The fixed part of a drone's right tail surface. In mm, s runs up the panel from the boom's axis and c aft from the leading edge.
- It spans s 45 to 640 between two end pieces, which have the same section: 180 chord, 16 thick, symmetric.
- A 12 mm aluminium spar runs through at c 45.
- A control surface hinges at c 126 from s 83 to 602, with a nose radius of 5.1, on four hinge points with 3.2 mm shanks at s 93, 259, 426 and 592.
- Its servo, 35 x 30 x 10, lies flat at c 57.5 to 87.5 and s 68 to 103, with its shaft at c 80, and is changed from below. Its 14 mm arm points down out of the underside, and with its ball stud takes s 103 to 117. Its lead arrives from the boom, through the end piece at c 72.5.
- Air load: 75 N over the panel.
- Low mass, far aft. Sixty a year.

Mass this far aft upsets the balance, so the panel is a hollow shell and the spar does the work. Spread over 595 mm, 75 N gives about 5.6 N m, or 64 MPa in a 12 x 1 mm tube.

Sintered PA12 allows a 1 mm skin with everything built in: a full-length sleeve for the spar, six 3 mm ribs that make five bays, which the sleeve parts into front and rear cells, and solid bosses for the hinge shanks. Holes 8 mm across join the cells, so that the powder can leave. Beyond the control surface's ends, the end cells run on to c 160, with 1.2 mm walls toward the control surface. Solid from c 119 to the trailing edge, the two rear corners would weigh about 30 g in all; the cells save about 16 g of that.

The rear is cut back to c 120.2, which leaves 0.7 mm to the control surface's nose. The hinge holes are 3.5 mm, for glue.

The servo drops into a close pocket in the underside, with 0.2 mm play each way. Round it a recess takes a screwed cover, which is cut 0.3 mm deep into the servo's height so that the cover clamps the servo before it seats. A 10 mm way brings in the lead.

CAD program (build123d, mm):

```python
"""Right tail panel, the left one mirrored: x is s, y is c, and the underside faces -z (+z before the mirroring)."""

import math
from functools import cache
from build123d import *

BOND = 0.15
TAIL_CHORD = 180
TAIL_THICK = 16
TAIL_SKIN = 1
PANEL_S, FLAP_S, FLAP_C, FLAP_GAP = (45, 640), (83, 602), 126, 0.6
TAIL_SPAR_C = 45
TAIL_SPAR_D = 12
TAIL_BAYS, TAIL_RIB, NOSE_VENT_C, TAIL_VENT_D = 5, 3, 24, 8  # ribs, and the holes that let the powder out
SERVO_S = 68
SERVO_C = 80
SERVO = (35, 30, 10)
SERVO_OFFSET = 7.5
ARM_S = 106
SERVO_PLAY = 0.2
COVER_NIP = 0.3
SERVO_WAY_D = 10
FLAP_HINGE_S = (93, 592)
FLAP_HINGES = 4
SHANK_D = 3.2
SHANK_L = 18
COVER_S, COVER_C, COVER_SCREWS = (54, 132), (54, 102), ((61, 62), (61, 94), (126, 62), (126, 94))
BELOW, ABOVE = (Align.CENTER, Align.CENTER, Align.MAX), (Align.CENTER, Align.CENTER, Align.MIN)


def facing(at, way):
    """A place whose z axis points that way."""
    return Plane(at, z_dir=way).location


def holes(places, d, depth, point=False):
    """Drills down from each place in the open builder; point leaves the drill's cone."""
    with Locations(*places):
        Cylinder(d / 2, depth, align=BELOW, mode=Mode.SUBTRACT)
        if point:
            with Locations(Pos(0, 0, -depth) * Rot(180, 0, 0)):
                Cone(d / 2, 0, 0.3 * d, align=ABOVE, mode=Mode.SUBTRACT)


def spaced(start, end, count):
    return [start + (end - start) * k / (count - 1) for k in range(count)]


def tail_half_thickness(c):
    """NACA four-digit section with a blunt trailing edge."""
    u = c / TAIL_CHORD
    return 5 * TAIL_THICK * (0.2969 * math.sqrt(u) - 0.126 * u - 0.3516 * u ** 2 + 0.2843 * u ** 3 - 0.1015 * u ** 4) + 0.45 * u


@cache
def tail_section(inset=0):
    end = TAIL_CHORD - 16 * bool(inset)
    top = [(2 * inset + (end - 2 * inset) * (k / 9) ** 2) for k in range(1, 10)]
    top = [(c, tail_half_thickness(c) - inset * (1.25 if c < 6 else 1.05)) for c in top]
    with BuildSketch() as section:
        with BuildLine():
            Spline(*top[::-1], (2 * inset, 0), *[(c, -n) for c, n in top])
            Line(top[-1], (end, -top[-1][1]))
        make_face()
    return section.sketch


def tail_cells(end):
    """The hollows before and behind the spar's sleeve."""
    with BuildSketch() as cells:
        add(tail_section(TAIL_SKIN))
        with Locations((TAIL_SPAR_C, 0)):
            Circle(TAIL_SPAR_D / 2 + BOND + TAIL_SKIN, mode=Mode.SUBTRACT)
            Rectangle(8, 2 * TAIL_THICK, mode=Mode.SUBTRACT)
        split(bisect_by=Plane.YZ.offset(end), keep=Keep.BOTTOM)
    return cells.sketch


def along_span(sketch, start, end):
    with BuildPart() as part:
        extrude(Plane.YZ.offset(start) * sketch, amount=end - start, dir=(1, 0, 0))
    return part.part


def span_hole(c, start, end, d):
    return Solid.make_cylinder(d / 2, end - start, Plane((start, c, 0), z_dir=(1, 0, 0)))


def block(s, c, n):
    return Solid.make_box(s[1] - s[0], c[1] - c[0], n[1] - n[0], Plane((s[0], c[0], n[0])))


FLAP_R = round(tail_half_thickness(FLAP_C), 1)
FLAP_FRONT = FLAP_C - FLAP_R - FLAP_GAP
SERVO_CS = (SERVO_C + SERVO_OFFSET - SERVO[1], SERVO_C + SERVO_OFFSET)
SERVO_N = SERVO[2] / 2
HINGE_SS = spaced(*FLAP_HINGE_S, FLAP_HINGES)
ARM_BAY = ((SERVO_S + SERVO[0], ARM_S + 13), (SERVO_C - 14, SERVO_C + 14))


@cache
def make_left_tail_panel():
    with BuildPart() as part:
        add(along_span(tail_section(), *PANEL_S))
        add(block((FLAP_S[0] - FLAP_GAP, FLAP_S[1] + FLAP_GAP), (FLAP_FRONT, TAIL_CHORD + 1), (-10, 10)), mode=Mode.SUBTRACT)
        ribs = spaced(PANEL_S[0] + TAIL_RIB / 2, PANEL_S[1] - TAIL_RIB / 2, TAIL_BAYS + 1)
        bosses = [block((s - SHANK_D, s + SHANK_D), (COVER_C[1], FLAP_C), (-10, 10)) for s in HINGE_SS]
        # the control surface's room with its 1.2 walls; beyond its ends the cells run on into the rear corners
        flap_room = block((FLAP_S[0] - FLAP_GAP - 1.2, FLAP_S[1] + FLAP_GAP + 1.2), (FLAP_FRONT - 1.2, TAIL_CHORD), (-10, 10))
        for start, end in zip(ribs, ribs[1:]):
            bay = along_span(tail_cells(TAIL_CHORD - 20), start + TAIL_RIB / 2, end - TAIL_RIB / 2)
            add(bay.cut(block(COVER_S, (TAIL_SPAR_C, COVER_C[1] + 2), (-10, 10)), flap_room, *bosses), mode=Mode.SUBTRACT)
        add(span_hole(COVER_C[1] + 9, PANEL_S[0], COVER_S[0], 5), mode=Mode.SUBTRACT)
        add([span_hole(NOSE_VENT_C, *PANEL_S, TAIL_VENT_D), span_hole(SERVO_C - SERVO_OFFSET, COVER_S[1], PANEL_S[1], TAIL_VENT_D)], mode=Mode.SUBTRACT)
        add(span_hole(TAIL_SPAR_C, *PANEL_S, TAIL_SPAR_D + 2 * BOND), mode=Mode.SUBTRACT)
        holes([facing((s, FLAP_C, 0), (0, 1, 0)) for s in HINGE_SS], SHANK_D + 2 * BOND, SHANK_L + 1)
        # servo bay in the underside; the cover comes down on the servo before it meets the recess
        add(block(COVER_S, COVER_C, (SERVO_N - COVER_NIP, 10)), mode=Mode.SUBTRACT)
        add(block((SERVO_S - SERVO_PLAY, SERVO_S + SERVO[0] + SERVO_PLAY), (SERVO_CS[0] - SERVO_PLAY, SERVO_CS[1] + SERVO_PLAY), (-SERVO_N, 10)), mode=Mode.SUBTRACT)
        add(block(*ARM_BAY, (-SERVO_N, 10)), mode=Mode.SUBTRACT)
        add(span_hole(SERVO_C - SERVO_OFFSET, PANEL_S[0], SERVO_S, SERVO_WAY_D), mode=Mode.SUBTRACT)
        holes([(s, c, SERVO_N) for s, c in COVER_SCREWS], 1.7, 7)
    return part.part


with BuildPart() as part:
    add(make_left_tail_panel().mirror(Plane.XY))

result = part.part
```
